A cooling cabinet's welded top frame needs cross pieces that carry the roof sheets and the coolant pipes hung below.
- Spans 1,492.3 mm between the inner faces of two long rails, each 76.2 mm tall. Its top is flush with theirs.
- Datum: middle of the span, at the frame's top. Pipe hangers come at 187 mm to the front, and at 41 and 374 mm to the rear. Each ends in an upright M10 female boss, whose top is 156 mm down.
- Two roof sheets may meet along the bow's centre line. Each is screwed down at mid-span, 20 mm from the joint.
- Nothing may stand above the top face.
- Hung load: 1 kN in all, at worst near the middle.
- Indoors, dry. One pattern for all positions; 600 a year.

I need a beam that is flat on top, wide enough for two sheet edges, and open to screws from above. A 76.2 × 38.1 × 6.35 mm S235 tube laid flat does all three. It is sawn square, drilled, welded between the rails and powder-coated.

The width holds two M6 threads 40 mm apart, and the wall is as thick as the thread is wide. At each hanger an 11 mm hole goes right through, and the top wall is opened to 20 mm. The M10 screw's head drops inside and bears on the lower wall, so the roof lies flat. A 140 mm screw then reaches about 16 mm into the boss.

With 1 kN at mid-span the moment is 1,000 × 1.492 / 4 = 373 Nm. With the holes taken out, the section modulus is about 10,000 mm³, which gives 37 MPa. All three hanger positions are in every bow, so any bow fits any place.

CAD program (FreeCAD, mm):

```python
"""Roof bow. The origin is the middle of the tube, 19.05 mm below the frame's top; +Y points to the rear, +Z up."""

from math import radians, sin, tan
import FreeCAD as App
import Part
from FreeCAD import Vector

DEPTH = 1600
PLATE = 3.04
RAIL, SQUARE, FLAT, WALL, CORNER = 76.2, 50.8, 38.1, 6.35, 8  # sides, wall and corner of the box sections
SPAN = DEPTH - 2 * (PLATE + SQUARE)
CROSS_X = (966, 1893, 2515)  # cross members and roof bows
ROOF_LAP = 20
TEE = 143
BEND = 229
PRIMARY_X = 225
SECONDARY_X = 3025
SECONDARY_Y = (DEPTH / 2 - 374, DEPTH / 2 + 374)
HX_PORTS = (300, 995)
REAR_Y = SECONDARY_Y[1] + (TEE + BEND * tan(radians(22.5))) * sin(radians(45))
HX_X = PRIMARY_X + BEND + TEE + HX_PORTS[0] / 2
SUPPLY_RISER = Vector(HX_X + HX_PORTS[0] / 2 - TEE - BEND, REAR_Y, 0)
SUPPLY_WAY = Vector(SECONDARY_X, SECONDARY_Y[0], 0) - SUPPLY_RISER
HANGERS = [(x, SUPPLY_RISER.y + (x - SUPPLY_RISER.x) * SUPPLY_WAY.y / SUPPLY_WAY.x) for x in CROSS_X[1:]]
HANGERS += [(CROSS_X[2], SECONDARY_Y[1])]


def rounded_bar(width, height, length, radius):
    bar = Part.makeBox(width, length, height, Vector(-width / 2, -length / 2, -height / 2))
    long_edges = [e for e in bar.Edges if e.BoundBox.YLength > length / 2]
    return bar.makeFillet(radius, long_edges)


def box_section(width, height, length):
    bore = rounded_bar(width - 2 * WALL, height - 2 * WALL, length, CORNER - WALL)
    return rounded_bar(width, height, length, CORNER).cut(bore)


places = [(0, y - DEPTH / 2) for _, y in HANGERS]
bow = box_section(RAIL, FLAT, SPAN)

# every hole goes through one wall and ends in the hollow of the tube
holes = []
for x, y in places:
    holes.append(Part.makeCylinder(20 / 2, FLAT, Vector(x, y, 0)))
    holes.append(Part.makeCylinder(11 / 2, FLAT, Vector(x, y, -FLAT)))
for x in (-ROOF_LAP, ROOF_LAP):
    holes.append(Part.makeCylinder(6 / 2, FLAT, Vector(x, 0, 0)))

result = bow.cut(holes)
Part.show(result)
```
